A robot's plastic cover, which softens at about 145 °C, passes close to a silencer at 250 °C. Something must stand between them, on the engine's mounting plate.

Datum: the midpoint between two M5 threads in the plate's top, at y = ±55; x outward, y to the rear, z up.
- Silencer: x = −111 to −31, y = −73 to 111, z = 12 to 92.
- Tail pipe: 28 across, leaves outward at y = −39, z = 50. Its boss on the silencer, 36 across, ends at x = −23.
- Cover: inner face at x = 20 where z = 13, leaning inward 7.5° above that.
- Fan housing: x = −101 and further in, above z = 98.
- An engine mounting screw with a 24 mm washer at x = 1, y = 100, 7 high, must stay accessible.

The plate shakes with the engine. Quantity: one a year.

Heat goes sideways and up, so the shield needs a wall beside the silencer and a roof over it. One piece of 1.5 mm 5052-H32, laser-cut and bent twice, gives both and a foot for the screws. Bright aluminium reflects much of the radiation.

The wall stands 14 mm off the silencer and is 102 mm high; the roof clears the silencer by 8.5 mm. Air can pass through both gaps. The roof reaches 72 mm inward and stops 12 mm short of the fan housing.

Wall and roof are 192 mm long and cover the silencer's whole length. The foot is only 150 mm long, because the mounting screw's washer lies behind it. There the wall's lower edge is cut 7.5 mm above the plate, which also lets the bend end cleanly.

A 38 mm hole leaves 5 mm round the tail pipe, so the shaking shield does not touch it.

The model, in CadQuery:

```python
"""Heat shield. A foot, a wall and a roof over the silencer; the wall's inner face is x = 0, and the brief's datum lies at x = 17."""

import cadquery as cq

SIDES = (1, -1)
CLEAR = {3: 3.4, 4: 4.5, 5: 5.5, 6: 6.6, 8: 9, 10: 11, 12: 13}  # clearance holes
PORT_Y = 406
PORT_Z = 232
CRANK_Y, ENGINE_Z = 428, 182
SHIELD_X, SHIELD_H, SHIELD_FOOT, SHIELD_ROOF, SHIELD_L, SHIELD_Y, SHIELD_T, SHIELD_HOLE = 172, 102, 26, 72, 150, 17, 1.5, 38
SHIELD_SCREW, SHIELD_TAIL, SHIELD_RELIEF = (17, 55), 42, 4  # wall and roof run on behind the foot, past the silencer's end
STRAP_R = 2

SHIELD_SCREWS = [(SHIELD_X + SHIELD_SCREW[0], SHIELD_Y + s * SHIELD_SCREW[1]) for s in SIDES]
OUTLET = (PORT_Y - CRANK_Y, PORT_Z - ENGINE_Z)

t, r = SHIELD_T, STRAP_R
shield = (
    cq.Workplane("XZ", origin=(0, SHIELD_L / 2 + SHIELD_TAIL, 0))
    .moveTo(SHIELD_FOOT, 0)
    .lineTo(r + t, 0)
    .tangentArcPoint((0, r + t), relative=False)
    .lineTo(0, SHIELD_H - t - r)
    .tangentArcPoint((-r, SHIELD_H - t), relative=False)
    .lineTo(-SHIELD_ROOF, SHIELD_H - t)
    .lineTo(-SHIELD_ROOF, SHIELD_H)
    .lineTo(-r, SHIELD_H)
    .tangentArcPoint((t, SHIELD_H - t - r), relative=False)
    .lineTo(t, r + t)
    .tangentArcPoint((r + t, t), relative=False)
    .lineTo(SHIELD_FOOT, t)
    .close()
    .extrude(SHIELD_L + SHIELD_TAIL)
)
shield = shield.cut(
    cq.Workplane("XY", origin=(0, SHIELD_L / 2, 0))
    .box(SHIELD_FOOT, SHIELD_TAIL, r + t + SHIELD_RELIEF, centered=False)
)
shield = shield.cut(
    cq.Workplane("XY")
    .pushPoints([(x - SHIELD_X, y - SHIELD_Y) for x, y in SHIELD_SCREWS])
    .circle(CLEAR[5] / 2)
    .extrude(t)
)
shield = shield.cut(
    cq.Workplane("YZ")
    .center(OUTLET[0] - SHIELD_Y, OUTLET[1])
    .circle(SHIELD_HOLE / 2)
    .extrude(t)
)

result = shield
```
